- Holds the last reducer of a robot's wrist in its housing, and leaves nothing for cloths to catch on.
- Datum: front face of the reducer's flange.
- Reducer: flange Ø128, 10 mm thick; in front of it a barrel Ø104, 16 mm long.
- Housing behind the flange: eight M5 threads on Ø115, 13 mm deep. The screws pass through the flange.
- The tool flange, Ø100, turns in front, from 17 mm on.
- A small mark for the twist's zero must face forward, 56 mm from the axis and midway between two screws.
- The joint carries a tilting moment of 147 N m, and the reducer turns it with up to 300 N m. The screws are class 12.9.
- No screw head may stand out. 300 a year.

The part fills the step between flange and barrel: a ring of Ø128 outside, Ø104.1 inside and 16 mm long. It ends level with the barrel, 1 mm behind the turning flange.

The eight M5 screws clamp ring and reducer together. Counterbores 6 mm deep sink their heads and leave 10 mm of metal under them. The moment adds only 4 × 147 / (8 × 0.115) = 640 N to a screw. The screws' own tension loads the ring far more. At their full 10 N m each would pull with 11.6 kN, which puts 350 MPa on the 33 mm² under its head, and 6061-T6 aluminium yields at about 275. So tighten them to 5.5 N m only. That gives 6.4 kN and 194 MPa, and with a friction of 0.12 it still holds 8 × 6400 × 0.12 × 0.0575 = 353 N m, more than the reducer's 300. Tightened so, aluminium is strong enough, and it saves weight at the end of the arm.

The tight place is between counterbore and bore. With 8.5 mm heads the counterbores are only Ø9, which leaves a wall of 0.95 mm; Ø10 would leave 0.45. The bore's front chamfer is held to 0.5 mm, half the size of the others, so that a land remains beside them.

A ring is quickest to turn. The holes and the dimple for zero follow on the mill.

The model, in build123d:

```python
"""Twist cover. Z points forward along the twist's axis; the front face of the reducer's flange, the brief's datum, lies at z = 142."""

import math
from dataclasses import dataclass, replace
from functools import cache
from build123d import *

WAYS = {"+X": (1, 0, 0), "-X": (-1, 0, 0), "+Y": (0, 1, 0), "-Y": (0, -1, 0), "+Z": (0, 0, 1), "-Z": (0, 0, -1)}
PIPE_1_8, PIPE_1_4, PIPE_3_8 = 9.728, 13.157, 16.662  # ISO 7-1
PITCH = {3: 0.5, 4: 0.7, 5: 0.8, 6: 1, 8: 1.25, 10: 1.5, 12: 1.75, 16: 2, PIPE_1_8: 0.907, PIPE_1_4: 1.337, PIPE_3_8: 1.337}
TAP_DRILL = {3: 2.5, 4: 3.3, 5: 4.2, 6: 5, 8: 6.8, 10: 8.5, 12: 10.2, 16: 14, PIPE_1_8: 8.8, PIPE_1_4: 11.8, PIPE_3_8: 15.5}
CLEARANCE = {3: 3.4, 4: 4.5, 5: 5.5, 6: 6.6, 8: 9, 10: 11, 12: 13.5, 16: 17.5}  # ISO 273
SCREW_HEAD = {3: (5.5, 2.5), 4: (7, 3), 5: (8.5, 4), 6: (10, 5), 8: (13, 6), 10: (16, 8), 12: (18, 10), 16: (24, 14)}  # ISO 4762: head, key
WASHERS = {8: (8.4, 15, 1.6), 10: (10.5, 20, 2), 16: (17, 30, 3)}  # ISO 7092 and 7089, 300 HV: they keep a class 12.9 screw under 250 MPa on aluminium
LEAD_IN = 0.5  # chamfer on seats and turned edges
RAMP = (2, 30)  # length and angle of the lead-in that an O-ring passes; its mouth is 1.1 wider than the ring
CORD, GLAND = 3, (4, 2.4)  # an O-ring's cord, and the width and depth of its groove: squeezed 20%, filled to 74%
DRILL_POINT = 0.3  # length of a 118 degree point, in diameters


def point(way, level, u=0, v=0):
    """The point at a level along an axis; u and v are the other two of x, y, z, in that order."""
    return Vector({"X": (level, u, v), "Y": (u, level, v), "Z": (u, v, level)}[way[-1]])


def facing(way, level=0, u=0, v=0):
    """The plane through that point which looks along the way."""
    return Plane(point(way, level, u, v), x_dir=point(way, 0, 1, 0), z_dir=WAYS[way])


def polar(radius, angle, centre=(0, 0)):
    return (centre[0] + radius * math.cos(math.radians(angle)), centre[1] + radius * math.sin(math.radians(angle)))


def on_circle(d, angles, centre=(0, 0)):
    return tuple(polar(d / 2, angle, centre) for angle in angles)


def bolt_circle(d, count, start=0, centre=(0, 0)):
    return on_circle(d, [start + 360 * k / count for k in range(count)], centre)


def oblong(u0, u1, v0, v1, radius=0):
    """Corners (u, v, radius) of a rectangle."""
    return ((u0, v0, radius), (u1, v0, radius), (u1, v1, radius), (u0, v1, radius))


def contour(steps, edge=LEAD_IN, inside=False):
    """The (r, z) of a stepped shaft or bore, with its outer corners chamfered."""
    start, *rest = steps
    side = -1 if inside else 1
    radii = [d / 2 for d, _ in rest]
    levels = [start, *(z for _, z in rest)]
    chain = []
    for k, r in enumerate(radii):
        for near, z, way in ((k - 1, levels[k], 1), (k + 1, levels[k + 1], -1)):
            step = side * (r - radii[near]) if 0 <= near < len(radii) else edge
            size = step if step < 1.2 * edge else edge
            chain += [(r - side * size, z), (r, z + way * size)][::way] if size > 0 and r else [(r, z)]
    return [spot for k, spot in enumerate(chain) if not k or math.dist(spot, chain[k - 1]) > 1e-6]


@dataclass(frozen=True)
class Blank:
    """A lathe piece: outer and inner contour as (r, z), and grooves as (diameter, from, width, shaft)."""
    outside: tuple
    inside: tuple = ()
    grooves: tuple = ()


@dataclass(frozen=True)
class Holes:
    """Like holes in a face that looks along the way. Kinds: drill, tap, ream, flat (a counterbore), seat (a fit with a lead-in),
    sealed (a seat with a ramp for an O-ring), gland (the groove for an O-ring of that bore)."""
    kind: str
    d: float
    way: str
    level: float
    depth: float
    spots: tuple = ((0, 0),)
    through: bool = False

    @property
    def floor(self):
        return self.level - self.depth * sum(WAYS[self.way])

    @property
    def drilled(self):
        """Depth of the tap drill."""
        return self.depth + 3 * PITCH[self.d]

    def places(self, frame=Location(), lift=0):
        return [frame * facing(self.way, self.level, *spot).offset(lift).location for spot in self.spots]

    def clear(self, level, depth, way=None):
        """The clearance holes that match these tapped ones."""
        return Holes("drill", CLEARANCE[self.d], way or self.way, level, depth, self.spots, True)

    def sunk(self, level, depth, way=None, washers=False):
        """The counterbores for their screws' heads, or for the washers under these."""
        d = WASHERS[self.d][1] + 1.5 if washers else math.floor(SCREW_HEAD[self.d][0] * 1.1 + 0.9)
        return Holes("flat", d, way or self.way, level, depth, self.spots)

    def threads(self):
        return [{"male": False, "d": self.d, "pitch": PITCH[self.d], "from": list(point(self.way, self.level, *spot)), "to": list(point(self.way, self.floor, *spot))} for spot in self.spots]


def zero_mark(way, level, spot):
    """A dimple that faces its mate at a wrist axis's zero. It tells the motor's turn; the encoder keeps the angle within that turn without a battery."""
    return Holes("drill", 3, way, level, 1, (spot,))


TWIST_CASE = (124, (100, 132), (128, 142), (104, 158))
BARREL_D, BARREL_FACE = 128, TWIST_CASE[1][1]
BARREL_TAPS = Holes("tap", 5, "+Y", BARREL_FACE, 13, bolt_circle(115, 8, 22.5))
TWIST_COVER_SEATS = replace(BARREL_TAPS.sunk(158, 6, "+Z"), d=9)  # close round the heads, so that a wall stands between them and the bore
TWIST_COVER_CUTS = (TWIST_COVER_SEATS, BARREL_TAPS.clear(TWIST_COVER_SEATS.floor, 10, "+Z"), zero_mark("+Z", TWIST_COVER_SEATS.level, (-56, 0)))
TWIST_COVER_BORE = (142, (104.1, 158))  # its outer chamfer is the smaller one, and leaves a land beside the counterbores
TWIST_COVER = Blank(tuple(contour((142, (BARREL_D, 158)), 1)), (*contour(TWIST_COVER_BORE, 1, True)[:2], *contour(TWIST_COVER_BORE, LEAD_IN, True)[2:]))


def outline(corners, plane=Plane.XY):
    """A sketch through corners (u, v) or (u, v, radius)."""
    with BuildSketch() as sketch:
        with BuildLine():
            Polyline(*[corner[:2] for corner in corners], close=True)
        make_face()
        for u, v, radius in (corner for corner in corners if len(corner) > 2 and corner[2]):
            fillet(sketch.vertices().sort_by_distance((u, v, 0))[0], radius)
    return plane * sketch.sketch


def prism(axis, start, end, corners, draft=0, mode=Mode.ADD):
    """Extrudes an outline along X, Y or Z; with draft it narrows toward the end."""
    plane = facing({"X": "+X", "Y": "-Y", "Z": "+Z"}[axis], start)
    along = point(axis, end - start).normalized()
    face = outline(corners, plane).face()
    face = face if face.normal_at().dot(along) > 0 else -face
    return extrude(face, abs(end - start), dir=along, taper=draft, mode=mode)


def revolved(profile, plane=Plane.XY, mode=Mode.ADD):
    """Revolves a closed profile of (r, z) about the plane's normal."""
    return revolve(outline(profile, Plane(plane.origin, plane.x_dir, -plane.y_dir)), Axis(plane.origin, plane.z_dir), mode=mode)


def solid_of(chain, plane=Plane.XY, mode=Mode.ADD):
    """Revolves an outer contour of (r, z), closed to the axis."""
    return revolved([(0, chain[0][1]), *chain, (0, chain[-1][1])], plane, mode)


def stepped(steps, plane=Plane.XY, edge=0, mode=Mode.ADD):
    return solid_of(contour(steps, edge), plane, mode)


def groove(d, start, width, outside):
    revolved(oblong(d / 2, outside / 2 + 0.1, start, start + width), mode=Mode.SUBTRACT)


def turned(blank):
    """A lathe piece with its grooves."""
    if blank.inside:
        revolved([*blank.outside, *blank.inside[::-1]])
    else:
        solid_of(blank.outside)
    for sizes in blank.grooves:
        groove(*sizes)


@cache
def hole_cutter(holes):
    """One hole, from z = 0 down."""
    r, depth = holes.d / 2, holes.depth
    if holes.kind == "gland":
        chain = [(r + (CORD + side * GLAND[0]) / 2, z) for side, z in ((1, 0), (1, -depth), (-1, -depth), (-1, 0))]
    elif holes.kind == "seat":
        chain = [(r + LEAD_IN, 0), (r, -LEAD_IN), (r, -depth), (0, -depth)]
    elif holes.kind == "sealed":
        chain = [(r + RAMP[0] * math.tan(math.radians(RAMP[1])), 0), (r, -RAMP[0]), (r, -depth), (0, -depth)]
    elif holes.through or holes.kind == "flat":
        chain = [(r, 0), (r, -depth), (0, -depth)]
    elif holes.kind == "drill":
        chain = [(r, 0), (r, -depth), (0, -depth - DRILL_POINT * holes.d)]
    else:
        core, deep = (TAP_DRILL[holes.d], holes.drilled) if holes.kind == "tap" else (holes.d - 0.2, depth + 0.5)
        chain = [(r, 0), (r, -depth), (core / 2, -depth), (core / 2, -deep), (0, -deep - DRILL_POINT * core)]
    with BuildPart() as cutter:
        revolved(chain if holes.kind == "gland" else [(0, 0), *chain])
    return cutter.part


def machine(cuts, frame=Location()):
    """Cuts the lands, then the holes."""
    holes = []
    for cut in cuts:
        if isinstance(cut, Holes):
            holes += [place * hole_cutter(cut) for place in cut.places(frame)]
            continue
        with BuildSketch(frame * facing(cut.way, cut.level, *cut.centre).location) as land:
            if isinstance(cut.size, tuple):
                RectangleRounded(*cut.size, cut.cutter / 2)
            else:
                Circle(cut.size / 2)
        extrude(land.sketch, cut.height, mode=Mode.SUBTRACT)
    if holes:
        add(holes, mode=Mode.SUBTRACT)


@cache
def make_round(outside, inside=None, cuts=(), key=None, edge=0):
    """A bought round part; its tapped holes are plain."""
    with BuildPart() as part:
        stepped(outside, edge=edge)
        if inside:
            stepped(inside, mode=Mode.SUBTRACT)
        if key:
            prism("Z", inside[0], inside[1][1], oblong(0, key.roof, -key.width / 2, key.width / 2), mode=Mode.SUBTRACT)
        machine(replace(cut, through=True) for cut in cuts)
    return part.part


PIECES, BODIES, COPIES = {}, {"base": []}, {}


def listed(name, body, places, shape, entry):
    """Enters copies of a piece in the parts list and on their body (one body for all, or one for each), and places them."""
    places = [places] if isinstance(places, Location) else list(places)
    PIECES[name] = entry
    COPIES[name] = [f"{name}-{k + 1}" for k in range(len(places))]
    for copy, owner in zip(COPIES[name], [body] * len(places) if isinstance(body, str) else body):
        BODIES.setdefault(owner, []).append(copy)
    return [place * shape for place in places]


def bought(name, body, places, shape, title, grams=None, finish="steel", material="steel", threads=(), flexible=False):
    entry = {"bought": title, "finish": finish, "material": material, "grams": grams, "threads": list(threads), "flexible": flexible}
    return listed(name, body, places, shape, {word: value for word, value in entry.items() if value})


def washers(name, body, places, size, d, thickness):
    return bought(name, body, places, make_round((0, (d, thickness)), (0, (size + 0.4, thickness))), f"large washer M{size}, {d} x {thickness}")


piece = TWIST_COVER
cuts = TWIST_COVER_CUTS

with BuildPart() as part:
    turned(piece)
    machine(cuts)

result = part.part
```
